A wall keypad needs a cover that sheds rain when shut and stands up clear of the keys, by itself, when open. Datum in mm, cover shut: x from centre, y from the hinge axis toward the free end, z from the axis toward the wall.

- Hinge tongue: 39.6 wide, nose R6, back at z 4. Its side walls spring inward and have 4.2 sockets on the axis. V grooves 0.65 deep, with 50° flanks, run beside the sockets: y 1 to 4.7 for 182.7° open, -1 to -4.7 for shut.
- Body: 60 wide, y 18 to 137.5, ends R60, corners R10; ridge z -7, key tops z -6.3.
- Sprung nib below the body: crest y 139.3, z 4.5, falling back at 40° toward the wall; may bend 1.3.
- Wall: z 19.

One finger opens it with 3 to 10 N. Sun, rain, -20 to 60 °C; 300,000 a year.

A deep tray covers the face and wraps round the flanks. It is 67 mm wide with 2 mm walls, which leaves 1.5 mm beside the body at the rim. ASA, injection moulded, suits the weather and the volume.

The pins are moulded on two cheeks that straddle the tongue. Each is 4 mm across, enters its socket by 1.4 mm, and has a ramp that pushes the sprung wall aside. Two flats on each pin free it from the tool. A V rib 0.9 mm high beside each pin drops into the groove and holds the cover open.

At 2.5 degrees past upright an edge of the short end meets the back of the tongue, with the tip still 3 mm off the wall.

At the free end a rigid catch 10.5 mm wide reaches back to y 138.0, so it bites 1.3 mm behind the nib. A finger lip extends about 12 mm past the end wall. Shut, the floor rests on the ridge and clears the keys.

The model, in FreeCAD:

```python
"""Cover."""

import FreeCAD as App
import Part
from FreeCAD import Vector
from math import cos, radians, tan

SEAM_Z = 15
WALL, DRAFT = 2, 0.6
NIB = 1.8
NIB_RAMP = 40
TONGUE_W = 39.6
PIVOT_Y = 137.5
PIVOT_Z = 19
PIN_D = 4
PIN_GRIP = 1.4
PIN_X, PIN_FLAT = TONGUE_W / 2 - PIN_GRIP, PIN_D / 2 * cos(radians(45))
DETENT_L, DETENT_H, DETENT_CREST, DETENT_FLANK = 4.5, 0.9, 0.5, 50  # it holds the open cover with about 65 N mm
LEAN = 2.5  # the open cover stands so far past upright
COVER_W, COVER_HEEL, COVER_TIP = 67, (-19.6, 100, 17.5), (154.3, 66, 10)  # an end: apex, bow, corner
HEEL_FALL = 4.5  # the wall at the hinge end falls back so far toward the floor
FLOOR, RIM, HEEL_RIM, LIP_RIM, STEP_Y = -7.5, 10, 7, -2, 1.5
SILL = SEAM_Z - PIVOT_Z - 14.5 * tan(radians(LEAN))  # this edge of the heel meets the back of the tongue
CHEEK_X, CHEEK_T, CHEEK_END = 20.1, 1.6, 3
BLOCK_X, BLOCK_Y, BLOCK_BOW, BLOCK_LEAN, BLOCK_STEP, EAR_ROOT, EAR_ANGLE = 16.3, 139.4, 0.8, 8, 0.8, 141.7, 21.5
CATCH_W, CATCH_Z, CATCH_BITE = 10.5, 5.1, 1.3


def slope(height, angle=DRAFT):
    return height * tan(radians(angle))


def flip(p):
    return Vector(-p.x, p.y, p.z)


def arc(a, middle, b):
    return Part.Arc(a, middle, b).toShape()


def bend(a, b, hub):
    """The short arc from a to b around hub."""
    out = (a + b - hub * 2).normalize()
    return arc(a, hub + out * (a - hub).Length, b)


def plan(width, low, high, inset, z):
    """Straight sides, two bowed ends (apex, bow, corner) and round corners, drawn in by inset."""
    half, halves = width / 2 - inset, []
    for (apex, bow, corner), way in ((low, -1), (high, 1)):
        hub, x = apex - way * bow, width / 2 - corner
        rise = way * ((bow - corner) ** 2 - x**2) ** 0.5
        reach = (bow - inset) / (bow - corner)
        halves.append(
            (
                Vector(x * reach, hub + rise * reach, z),
                Vector(half, hub + rise, z),
                Vector(0, apex - way * inset, z),
                Vector(x, hub + rise, z),
            )
        )
    (a, b, bottom, hub0), (d, c, top, hub1) = halves
    return Part.Wire(
        [
            arc(flip(a), bottom, a),
            bend(a, b, hub0),
            Part.makeLine(b, c),
            bend(c, d, hub1),
            arc(d, top, flip(d)),
            bend(flip(d), flip(c), flip(hub1)),
            Part.makeLine(flip(c), flip(b)),
            bend(flip(b), flip(a), flip(hub0)),
        ]
    )


def cover_plan(inset, z):
    apex, bow, corner = COVER_HEEL
    return plan(COVER_W, (apex + HEEL_FALL * (z < RIM), bow, corner), COVER_TIP, inset, z)


def stack(*sections, blends=()):
    """A ruled loft through the sections; blends: (height, radius) of the creases that are rounded."""
    part = Part.makeLoft(list(sections), True, True)
    for z, radius in blends:
        part = part.makeFillet(radius, [e for e in part.Edges if level(e, z)])
    return part


def level(edge, z):
    return all(abs(v.Z - z) < 1e-4 for v in edge.Vertexes)


def block(x0, x1, y0, y1, z0, z1, draft=DRAFT):
    """A rib or pocket of these sizes at z0, drafted toward z1."""
    ends = []
    for z, inset in ((z0, 0), (z1, slope(abs(z1 - z0), draft))):
        points = [
            Vector(x0 + inset, y0 + inset, z),
            Vector(x1 - inset, y0 + inset, z),
            Vector(x1 - inset, y1 - inset, z),
            Vector(x0 + inset, y1 - inset, z),
        ]
        ends.append(Part.makePolygon(points + points[:1]))
    return Part.makeLoft(ends, True, True)


def along(x0, x1, y0, y1, z0, z1):
    """A pocket of these sizes at y0 that widens toward y1, for a side core."""
    return block(x0, x1, -z1, -z0, y0, y1, -DRAFT).rotated(Vector(0, 0, 0), Vector(1, 0, 0), -90)


def extrusion(points, direction):
    return Part.Face(Part.makePolygon(points + points[:1])).extrude(direction)


def across(width, *points):
    """A side profile of (y, z) points, extruded to both sides."""
    return extrusion([Vector(-width / 2, y, z) for y, z in points], Vector(width, 0, 0))


def prism(z0, z1, *points):
    """A plan of (x, y) points between two heights."""
    return extrusion([Vector(x, y, z0) for x, y in points], Vector(0, 0, z1 - z0))


def mirrored(shape):
    return shape.mirror(Vector(0, 0, 0), Vector(1, 0, 0))


def both(shape):
    return shape.fuse(mirrored(shape))


def detent():
    """A V rib beside the cover's pin. It drops into one groove of the socket arm when open, and into another when shut"""
    crest, root = CHEEK_X - DETENT_H, CHEEK_X + 0.2
    foot = DETENT_CREST / 2 + slope(root - crest, 90 - DETENT_FLANK)
    points = (crest, -DETENT_CREST / 2), (root, -foot), (root, foot), (crest, DETENT_CREST / 2)
    return extrusion([Vector(x, -1, z) for x, z in points], Vector(0, 1 - DETENT_L, 0))


def ear(x):
    return EAR_ROOT + slope(x - BLOCK_X, EAR_ANGLE)


def end_wall(z):
    """Plan of the cover's recessed end wall: two slanted ears, and a leaning middle with a finger scoop behind it."""
    grow, front = slope(RIM - z), BLOCK_Y - slope(RIM - z, BLOCK_LEAN)
    far, thick = COVER_W / 2 + 1, WALL + grow
    side = [
        Vector(BLOCK_X + grow, front, z),
        Vector(BLOCK_X + grow, EAR_ROOT - grow, z),
        Vector(far, ear(far) - grow, z),
        Vector(far, ear(far) + thick, z),
        Vector(BLOCK_X, EAR_ROOT + thick, z),
    ]
    radius = 0.8

    # round corner between the bowed front and the side
    bow = (side[0].x ** 2 + BLOCK_BOW**2) / (2 * BLOCK_BOW)
    hub = Vector(0, front + BLOCK_BOW - bow, z)
    x = side[0].x - radius
    out = Vector(x, ((bow + radius) ** 2 - x**2) ** 0.5, 0)
    hub0 = hub + out
    a, b = hub + out * (bow / (bow + radius)), hub0 + Vector(radius, 0, 0)

    # round corner between the side and the ear
    way = (side[2] - side[1]).normalize()
    reach = radius * way.x / (1 + way.y)
    c, d = side[1] - Vector(0, reach, 0), side[1] + way * reach
    hub1 = c + Vector(radius, 0, 0)

    return Part.Wire(
        [
            arc(flip(a), Vector(0, front + BLOCK_BOW, z), a),
            bend(a, b, hub0),
            Part.makeLine(b, c),
            bend(c, d, hub1),
            Part.makeLine(d, side[2]),
            Part.makeLine(side[2], side[3]),
            Part.makeLine(side[3], side[4]),
            arc(side[4], Vector(0, BLOCK_Y + BLOCK_BOW + thick - 0.3, z), flip(side[4])),
            Part.makeLine(flip(side[4]), flip(side[3])),
            Part.makeLine(flip(side[3]), flip(side[2])),
            Part.makeLine(flip(side[2]), flip(d)),
            bend(flip(d), flip(c), flip(hub1)),
            Part.makeLine(flip(c), flip(b)),
            bend(flip(b), flip(a), flip(hub0)),
        ]
    )


def heel_slot(end):
    """The slot for the tongue, and a groove under each pin. They widen toward end, for the side core that shapes the pins."""
    inside, back = PIN_X - 0.4, -DETENT_L - 0.8
    return (
        along(-CHEEK_X, CHEEK_X, PIN_FLAT, end, FLOOR - 0.05, RIM + 1)
        .cut(block(-inside, inside, end - 1, PIN_D, 2 * FLOOR, SILL, 0))
        .cut(block(-inside, inside, back, PIN_D, 2 * FLOOR, 0, 0))
        .cut(block(-COVER_W, COVER_W, back, PIN_D, 0, 2 * RIM, 0))
    )


heel, tip, bottom = COVER_HEEL[0] - 1, PIVOT_Y + NIB - CATCH_BITE, FLOOR - WALL

cheek = block(CHEEK_X, CHEEK_X + CHEEK_T, heel, CHEEK_END, HEEL_RIM, bottom, -DRAFT)
top_edges = [e for e in cheek.Edges if level(e, HEEL_RIM)]
cheek = cheek.makeFillet(1.5, [max(top_edges, key=lambda e: e.CenterOfMass.y)])

# beyond the end wall only the finger lip is left
far = ear(COVER_W / 2) + 1
beyond = prism(
    LIP_RIM,
    RIM,
    (0, BLOCK_Y + 1.5),
    (BLOCK_X, EAR_ROOT + 1),
    (COVER_W / 2, far),
    (COVER_W / 2, far + 20),
    (-COVER_W / 2, far + 20),
    (-COVER_W / 2, far),
    (-BLOCK_X, EAR_ROOT + 1),
)
room = (
    stack(
        cover_plan(WALL, RIM),
        cover_plan(WALL + 0.8, FLOOR + 4),
        cover_plan(7.5, FLOOR),
        blends=[(FLOOR + 4, 1.5), (FLOOR, 4)],
    )
    .fuse(beyond)
    .cut(stack(end_wall(RIM), end_wall(bottom)))
    .cut(both(cheek))
)

# a ramp leads the pin in, and two flats free it from core and side core
ramp = Part.makeBox(4 * PIN_D, 4 * PIN_D, 4 * PIN_D, Vector(PIN_X, -2 * PIN_D, 0.7 - 2 * PIN_D))
ramp = ramp.rotated(Vector(PIN_X, 0, 0.7), Vector(0, 1, 0), 35)
pin = (
    Part.makeCylinder(PIN_D / 2, CHEEK_X + 0.5 - PIN_X, Vector(CHEEK_X + 0.5, 0, 0), Vector(-1, 0, 0))
    .common(ramp)
    .common(block(0, COVER_W, -PIN_D, PIN_FLAT, -PIN_FLAT, PIN_D))
)

cover = (
    stack(
        cover_plan(0, RIM),
        cover_plan(0.8, FLOOR + 3.2),
        cover_plan(6.7, FLOOR - WALL),
        blends=[(FLOOR + 3.2, 3.5), (FLOOR - WALL, 6)],
    )
    .cut(room)
    .cut(across(COVER_W + 2, (heel, HEEL_RIM), (STEP_Y, HEEL_RIM), (STEP_Y + 0.5, RIM), (heel, RIM)))
    .cut(heel_slot(heel))
)
# the corners of the end wall's middle lie a step below the rim
step = prism(RIM - BLOCK_STEP, RIM, (0, ear(0) - 0.1), (BLOCK_X + 1, ear(0)), (BLOCK_X + 1, ear(BLOCK_X + 1) - 0.1))
cover = cover.cut(step).cut(mirrored(step))
cover = cover.fuse(both(pin)).fuse(both(detent()))
# the catch snaps behind the nib of the rear housing; shut, it is drawn into the nib's ramp
wall = BLOCK_Y + BLOCK_BOW
cover = cover.fuse(
    across(
        CATCH_W,
        (wall, CATCH_Z - slope(wall - tip, 90 - NIB_RAMP)),
        (tip, CATCH_Z),
        (tip, CATCH_Z + 0.3),
        (wall, RIM - 1.5),
    )
)

result = cover.removeSplitter()
Part.show(result)
```
